Design the wall between a gearbox and its brushed motor. It carries the motor's front bush and one end of a gear pin. Take the motor axis as centre, and z = 0 where the gearbox sleeve ends, with z toward the motor. All in mm.

Gearbox side: sleeve 50.8 outside, 49 inside, bored 49.2 for 3.3 deep, to be held firmly. Three hollow posts on a 38.1 circle at 0, 120 and 240 degrees end at z -12.2; their 6-32 screws reach z -5.3. The pin, 3 x 20, stands at (4.25, 11.22) and ends at z 1.3; its washer bears at z -2.25. The motor's 8.3 pinion ends at z -2.4.

Motor side: tube 40 outside, 36 inside, end at z 2.3, bored 38 for 2 deep, with a 3 wide keyway at -x that reaches radius 18.8. Two 4-40 screws at (0, ±14.9) reach z 3. The bush is 8 across and 4 long under a flange seated at z 2.3.

The pin loads its hole with about 60 N in a stall. Yearly need: 10,000.

Both sides carry spigots and bosses, and a zinc die casting forms them all in one shot. The spigots, bush seat, posts and holes are then machined.

The sleeve's spigot is 49.25 mm, a 0.05 press that holds the sleeve. The tube's is 37.95, a slip fit, with a 2.8 mm key that clocks the tube.

The plate is only 2.3 mm thick, so each seat gets its own depth. A hub on the gearbox side makes 4 mm for the bush and ends 0.7 mm short of the pinion. The pin is pressed 3.55 mm deep, which gives 60 / (3 × 3.55) = 6 MPa in a stall. A 1 mm boss behind that hole keeps the drill's point from breaking through into the motor.

Posts rise to z -12.2 with 8.3 mm of blind 6-32 thread. Bosses 6 mm high give the 4-40 screws about 5 mm of thread.

CAD program (CadQuery, mm):

```python
"""Rear plate."""

from math import acos, cos, degrees, radians, sin, tan
import cadquery as cq

GEARHEAD_D = 50.8
UNC_6_32 = (3.505, 0.794, 2.7)
UNC_4_40 = (2.845, 0.635, 2.25)
DRILL_POINT = 140
MODULE = 0.5
PINION_TEETH = 14
WHEEL_TEETH = 34
CLUSTER_TEETH, OUTPUT_TEETH = 19, 46  # second stage
OFFSET = 7.5  # the output gear's axis stands this far off the motor's, toward -x
FIRST_CENTRES = MODULE * (PINION_TEETH + WHEEL_TEETH) / 2
SECOND_CENTRES = MODULE * (CLUSTER_TEETH + OUTPUT_TEETH) / 2
PIN_ANGLE = degrees(acos((SECOND_CENTRES**2 - FIRST_CENTRES**2 - OFFSET**2) / (2 * FIRST_CENTRES * OFFSET)))
PIN_XY = (FIRST_CENTRES * cos(radians(PIN_ANGLE)), FIRST_CENTRES * sin(radians(PIN_ANGLE)))
CLUSTER_AT, CLUSTER_PINION_W, WHEEL_W = 17.7, 6.5, 4
PIN_L = 20
PIN_AT = 12.5
WASHER_T = 0.5
END_PLAY = 0.25
GEARHEAD_L, PLATE_T, PLATE_EDGE = 33.5, 2.3, 0.6
BOLT_CIRCLE = 38.1  # three posts
SLEEVE_SPIGOT_H = 3
RIM_T = 1.2
SLEEVE_SEAT_D = 49.2
SLEEVE_PRESS = 0.05
SLEEVE_PLAY = 0.1
REAR_PLATE_AT = GEARHEAD_L - PLATE_T
POST_D, POSTS_MEET_AT, POST_THREAD, POST_DRILL_DEPTH = 7.8, 19, 8.3, 10
HUB_WEB_T = 5.2
PIN_BOSS_D, PIN_BOSS_REAR, PIN_SEAT_D, PIN_DRILL, REAMER_ROOM = 6.4, 1, 2.98, 2.8, 0.6
DRAFT, SHORT_DRAFT, CORE_DRAFT, ROOT_R, LEAD_IN = 1.5, 4, 2.5, 0.5, 0.3
SPIGOT_D, SPIGOT_BORE, SPIGOT_H = 37.95, 34.8, 1.7
KEY_W = 2.8
KEY_R = 18.55
KEY_H = 3.5
TIE_R = 14.9
TIE_BOSS_D, TIE_BOSS_H = 5.9, 6
BUSH_SEAT_D = 8
BUSH_L = 4
BUSH_HUB_D = 12.4
POST_XY = [(BOLT_CIRCLE / 2 * cos(radians(a)), BOLT_CIRCLE / 2 * sin(radians(a))) for a in (0, 120, 240)]
TIE_XY = [(0, TIE_R), (0, -TIE_R)]


def slope(height, angle):
    return abs(height) * tan(radians(angle))


def section(points, rounds=None):
    """Half of a round piece's section from (radius, z) corners; rounds gives a radius for a corner's number."""
    half = cq.Sketch().polygon([*points, points[0]])
    for corner, radius in (rounds or {}).items():
        half = half.reset().vertices(cq.selectors.NearestToPointSelector((*points[corner], 0))).fillet(radius)
    return half.reset()


def turned(half):
    return cq.Workplane("XZ").placeSketch(half).revolve(360, (0, 0, 0), (0, 1, 0))


def copies(piece, points):
    return cq.Workplane("XY").pushPoints(points).eachpoint(lambda loc: piece.val().moved(loc), True)


def boss(d, root, tip, draft=DRAFT):
    """A cast boss, with a fillet where it leaves the wall."""
    r, foot, way = d / 2, d / 2 + ROOT_R + 0.1, 1 if tip > root else -1
    toe, sunk = root - way * 0.05, root - way * 0.2
    return turned(section([(0, sunk), (foot, sunk), (foot, toe), (r, toe), (r - slope(tip - root, draft), tip), (0, tip)], {3: ROOT_R}))


def blind_hole(mouth, d, depth, drill, drill_depth):
    """A tapped or reamed hole with a chamfered mouth and the drill's point; it runs along +z."""
    point = slope(drill / 2, 90 - DRILL_POINT / 2)
    steps = [(0, 0), (d / 2 + LEAD_IN, 0), (d / 2, LEAD_IN), (d / 2, depth), (drill / 2, depth), (drill / 2, drill_depth), (0, drill_depth + point)]
    return turned(section([(r, mouth + z) for r, z in steps]))


def key(root):
    """The tongue on a bell's spigot that enters the tube's keyway; it rises along +z."""
    return (
        cq.Workplane("XY", origin=(-(KEY_R + SPIGOT_BORE / 2) / 2, 0, root))
        .rect(KEY_R - SPIGOT_BORE / 2 - 0.1, KEY_W)
        .extrude(KEY_H - SPIGOT_H, taper=SHORT_DRAFT / 2)
    )


FRONT_SPIGOT_D, REAR_SPIGOT_D = SLEEVE_SEAT_D - SLEEVE_PLAY, SLEEVE_SEAT_D + SLEEVE_PRESS
REAR_WASHER_AT = CLUSTER_AT + CLUSTER_PINION_W + WHEEL_W + END_PLAY
REAR_PIN_BOSS_AT = REAR_WASHER_AT + WASHER_T
REAR_PIN_DEPTH = PIN_AT + PIN_L - REAR_PIN_BOSS_AT


def sleeve_spigot(d):
    """Corners of the rim that centres the sleeve, from its outer root to its inner root."""
    r, top = d / 2, -SLEEVE_SPIGOT_H
    return [(r, 0), (r, top + LEAD_IN), (r - LEAD_IN, top), (r - RIM_T, top), (r - RIM_T - slope(SLEEVE_SPIGOT_H, SHORT_DRAFT), 0)]


def motor_spigot():
    """Corners of the rim that centres the tube, from its outer root to its inner top."""
    r, top = SPIGOT_D / 2, PLATE_T + SPIGOT_H
    return [(r, PLATE_T), (r, top - LEAD_IN), (r - LEAD_IN, top), (SPIGOT_BORE / 2, top)]


def post_webs():
    """Short webs that fill the wedge between each post and the sleeve's rim"""
    rim = FRONT_SPIGOT_D / 2 - RIM_T / 2
    return (
        cq.Workplane("XY")
        .polarArray((BOLT_CIRCLE / 2 + rim) / 2, 0, 360, len(POST_XY))
        .rect(rim - BOLT_CIRCLE / 2, HUB_WEB_T)
        .extrude(SLEEVE_SPIGOT_H - ROOT_R, taper=DRAFT)
        .mirror("XY")
    )


def rear_plate_blank():
    """The gearhead's rear plate and the motor's front bell in one. z = 0 bears on the sleeve."""
    r, top, hub = GEARHEAD_D / 2, PLATE_T + SPIGOT_H, PLATE_T - BUSH_L
    half = section(
        [
            (0, hub),
            (BUSH_HUB_D / 2 - slope(hub, SHORT_DRAFT), hub),
            (BUSH_HUB_D / 2, 0),
            *reversed(sleeve_spigot(REAR_SPIGOT_D)),
            (r, 0),
            (r - slope(PLATE_T, CORE_DRAFT), PLATE_T),
            *motor_spigot(),
            (SPIGOT_BORE / 2 - slope(SPIGOT_H, SHORT_DRAFT), PLATE_T),
            (0, PLATE_T),
        ],
        {2: ROOT_R, 3: ROOT_R, 9: PLATE_EDGE, -2: ROOT_R},
    )
    return (
        turned(half)
        .union(key(top))
        .union(copies(boss(POST_D - 0.2, 0, POSTS_MEET_AT - REAR_PLATE_AT), POST_XY))
        .union(post_webs())
        .union(copies(boss(PIN_BOSS_D, 0, REAR_PIN_BOSS_AT - REAR_PLATE_AT, CORE_DRAFT), [PIN_XY]))
        .union(copies(boss(PIN_BOSS_D, PLATE_T, PLATE_T + PIN_BOSS_REAR, CORE_DRAFT), [PIN_XY]))
        .union(copies(boss(TIE_BOSS_D, PLATE_T, PLATE_T + TIE_BOSS_H), TIE_XY))
    )


def make_rear_plate():
    pin_hole = blind_hole(REAR_PIN_BOSS_AT - REAR_PLATE_AT, PIN_SEAT_D, REAR_PIN_DEPTH, PIN_DRILL, REAR_PIN_DEPTH + REAMER_ROOM)
    post_hole = blind_hole(POSTS_MEET_AT - REAR_PLATE_AT, UNC_6_32[0], POST_THREAD, UNC_6_32[2], POST_DRILL_DEPTH)
    return (
        rear_plate_blank()
        .copyWorkplane(cq.Workplane("XY", origin=(0, 0, PLATE_T)))
        .pushPoints([(0, 0)])
        .cskHole(BUSH_SEAT_D, BUSH_SEAT_D + 2 * LEAD_IN, 90)
        # the cluster pin is pressed to the end of the reamed hole
        .cut(copies(pin_hole, [PIN_XY]))
        # 6-32 UNC
        .cut(copies(post_hole, POST_XY))
        # 4-40 UNC
        .copyWorkplane(cq.Workplane("XY", origin=(0, 0, PLATE_T + TIE_BOSS_H)))
        .pushPoints(TIE_XY)
        .cskHole(UNC_4_40[0], UNC_4_40[0] + 2 * LEAD_IN, 90)
    )


result = make_rear_plate()
```
